In a microplate washer this arm carries the needle head out from the lift's slide, through an upright slot in a wall, above the wet bay. In the instrument's coordinates, at rest, it lies against the slide's flat face at x 18, which starts at y 162 and has M3 threads at y 178 and 198 and 3 mm dowels at y 168 and 208, all at z 94. Two studs with 3.03 mm spigots, pressed into the arm at y 45 and 117, z 99, hold the head and must be level with the dowels within about 0.05 mm. The wall, at y 153 to 157, leaves it z 81.5 to 106 and 5 mm of thickness. A finger may stop its front end with 70 N upward, and users tug it sideways with 20 N; salt buffer drips on it. Yearly need: 1,500.

The big load is upright and the room is narrow, so the arm is a flat blade on edge: 2 mm thick, 20 mm high, from y 36 to 214. With 70 N at the tip, the section through the first dowel hole sees 70 x 132 mm = 9.2 N m, about 70 MPa.

Sideways it is far weaker. A tug of 20 N away from the slide gives 20 x 142 mm = 2.8 N m at the first screw hole, about 260 MPa. Annealed stainless would stay bent, so I take hard-rolled 301, which also stands the buffer.

The outline is laser cut. A laser cannot hold the level that the needles need, so the stud holes (3.00 mm) and dowel holes (3.02 mm) are drilled and reamed together in one jig. The dowels, 40 mm apart, then set the angle, and the screws in 3.4 mm holes only clamp.

The part in build123d (millimetres):

```python
"""Head arm. y and z are the instrument's; x = 0 is the face away from the slide, at the instrument's x 16.
The holes for hangers (the head's studs) and dowels are reamed in one jig, so the row of needles lies level."""

from build123d import *

CLEAR = {2.5: 2.9, 3: 3.4, 4: 4.5, 5: 5.5}
DOWEL = (3, 10)
DOWEL_SLIP = DOWEL[0] + 0.02
ROW_Y = 81  # the middle of the plate and of the head
HEAD_AT = (1, ROW_Y, 80)
HANGER_GAP = 72
HANGER_Z = 19
HANGER_SEAT = 3
ARM_Y = (36, 214)
ARM_Z = (84, 104)
SHEET = 2
ARM_SCREWS = (178, 198)
ARM_DOWELS = (168, 208)
ARM_FIX_Z = 94
CUT = Mode.SUBTRACT


def rounded(corners):
    """A polygon from (u, v) or (u, v, corner radius)."""
    with BuildSketch() as sketch:
        Polygon(*[c[:2] for c in corners], align=None)
        for u, v, r in (c for c in corners if len(c) > 2):
            fillet(sketch.vertices().sort_by_distance((u, v, 0))[0], r)
    face = sketch.face()
    return face if face.normal_at().Z > 0 else -face


def span(u0, u1, v0, v1, r=0):
    """A rectangle between two u and two v."""
    return rounded([(u, v, r) if r else (u, v) for u, v in ((u0, v0), (u1, v0), (u1, v1), (u0, v1))])


def pair(middle, gap):
    return middle - gap / 2, middle + gap / 2


HANGER_YS = pair(ROW_Y, HANGER_GAP)

with BuildPart() as arm:
    with BuildSketch(Plane.YZ):
        add(span(*ARM_Y, *ARM_Z, 2))
        for ys, z, d in ((HANGER_YS, HEAD_AT[2] + HANGER_Z, HANGER_SEAT), (ARM_SCREWS, ARM_FIX_Z, CLEAR[3]), (ARM_DOWELS, ARM_FIX_Z, DOWEL_SLIP)):
            with Locations(*[(y, z) for y in ys]):
                Circle(d / 2, mode=CUT)
    extrude(amount=SHEET)

result = arm.part
```
